- Upright shaft in a toy's gearbox. It joins the worm's wheel, inside the case, to a pinion that hangs below the case's floor.
- Datum: z = 0 at the underside of the case's floor, up positive.
- Lower bearing: plastic bore 3.1 mm, z = 0 to 2.7. Upper bearing: bore 2.2 mm, narrowing to 2.1, z = 11.4 to 17.3, blind.
- Worm wheel: bore 1.98 mm, z = 2.8 to 11.2, fitted from above.
- Pinion: bore 1.98 mm, z = -6.7 to -2.7, pressed on from below after the shaft is in the case. Middle of its teeth at z = -5.3.
- 375 rpm. Worst load: 100 mN m between wheel and pinion, with 24 N sideways on the pinion.
- Greased, indoors. 100,000 a year.

The two gears come on from opposite ends, so each gets its own shoulder. Between z = -2.7 and 2.8 the shaft is 3 mm thick and runs in the lower bearing. Above and below it is 2 mm. Pressing each gear home sets its height, and the wheel then rests on the bearing's top with 0.1 mm of play.

The pinion overhangs, 6.65 mm below the lower bearing's middle, so 24 N bend the shaft with 160 N mm there. At the upper shoulder about 140 are left: 180 MPa in the 2 mm section. The torque adds 64 MPa of shear: about 210 MPa together, which drawn C10C carries. Plastic would not.

The top ends at z = 17.1, short of the blind bore's end, with 0.3 mm chamfers at both tips. The blank is headed from 3 mm wire with both ends reduced, and knurled under the gears so that they can't turn on it.

CAD program (build123d, mm):

```python
"""Worm shaft. The underside of the case's floor, z = 0 in the brief, lies at z = 27.3 here; up is positive in both."""

import math
from build123d import *

SHAFT = 2.0
JOURNAL = 3.0
WHEEL_FLOOR = 40.4  # half the length of the toy's rear axle; not used for this shaft
DRIVE_WHEEL_X = 7.5
DRIVE_AXLE_X = 14.4
CROWN_X = 4.8
CROWN_PINION_Z = (11.5, 14.3)
TRAIN_Z = 20.6
WORM_WHEEL_Z = 30.1
TAKE_OFF_TOP = 24.6
AXES = {"x": ((0, 1, 0), (0, 0, 1), (1, 0, 0)), "y": ((1, 0, 0), (0, 0, 1), (0, 1, 0)), "z": ((1, 0, 0), (0, 1, 0), (0, 0, 1))}


def sketch(points, hollow=0):
    """A face through corners (u, v); (u, v, r) is rounded, and so are all hollow corners if a radius is given."""
    if sum(p[0] * q[1] - q[0] * p[1] for p, q in zip(points, points[1:] + points[:1])) < 0:
        points = points[::-1]
    corners, edges = [], []
    for before, p, after in zip(points[-1:] + points, points, points[1:] + points[:1]):
        at = Vector(p[:2])
        a, b = Vector(before[:2]) - at, Vector(after[:2]) - at
        half = math.radians(a.get_angle(b)) / 2
        r = p[2] if len(p) > 2 and p[2] else hollow * (a.cross(b).Z > 0)
        if r and half < 1.56:
            leg = min(r / math.tan(half), 0.46 * a.length, 0.46 * b.length)
            a, b = a.normalized(), b.normalized()
            corners.append((at + a * leg, at + (a + b).normalized() * leg * (1 - math.sin(half)) / math.cos(half), at + b * leg))
        else:
            corners.append((at,))
    for here, there in zip(corners, corners[1:] + corners[:1]):
        edges += [Edge.make_three_point_arc(*here)] if len(here) > 1 else []
        edges.append(Edge.make_line(here[-1], there[0]))
    return Face(Wire(edges))


def level(axis, u, v, start, way):
    along, up, normal = map(Vector, AXES[axis])
    return Plane(along * u + up * v + normal * start, along, normal * math.copysign(1, way))


def turned(profile, at=(0, 0), axis="z"):
    """A profile of (radius, height), revolved."""
    return level(axis, *at, 0, 1).location * revolve(Plane.XZ * sketch(profile), Axis.Z, mode=Mode.PRIVATE).solid()


SHAFTS = {"rear": (-WHEEL_FLOOR, WHEEL_FLOOR), "drive": (-DRIVE_AXLE_X, -CROWN_X, DRIVE_WHEEL_X, DRIVE_AXLE_X), "turret": (*CROWN_PINION_Z, TRAIN_Z, 25.6), "worm": (TRAIN_Z, TAKE_OFF_TOP, WORM_WHEEL_Z, 44.4)}


def shaft_profile(start, *steps):
    r, end = SHAFT / 2, steps[-1]
    middle = [(r, steps[0]), (JOURNAL / 2, steps[0]), (JOURNAL / 2, steps[1]), (r, steps[1])] if len(steps) > 1 else []
    return [(0, start), (r - 0.3, start), (r, start + 0.3), *middle, (r, end - 0.3), (r - 0.3, end), (0, end)]


name = "worm"

with BuildPart() as part:
    add(turned(shaft_profile(*SHAFTS[name])))

result = part.part
```
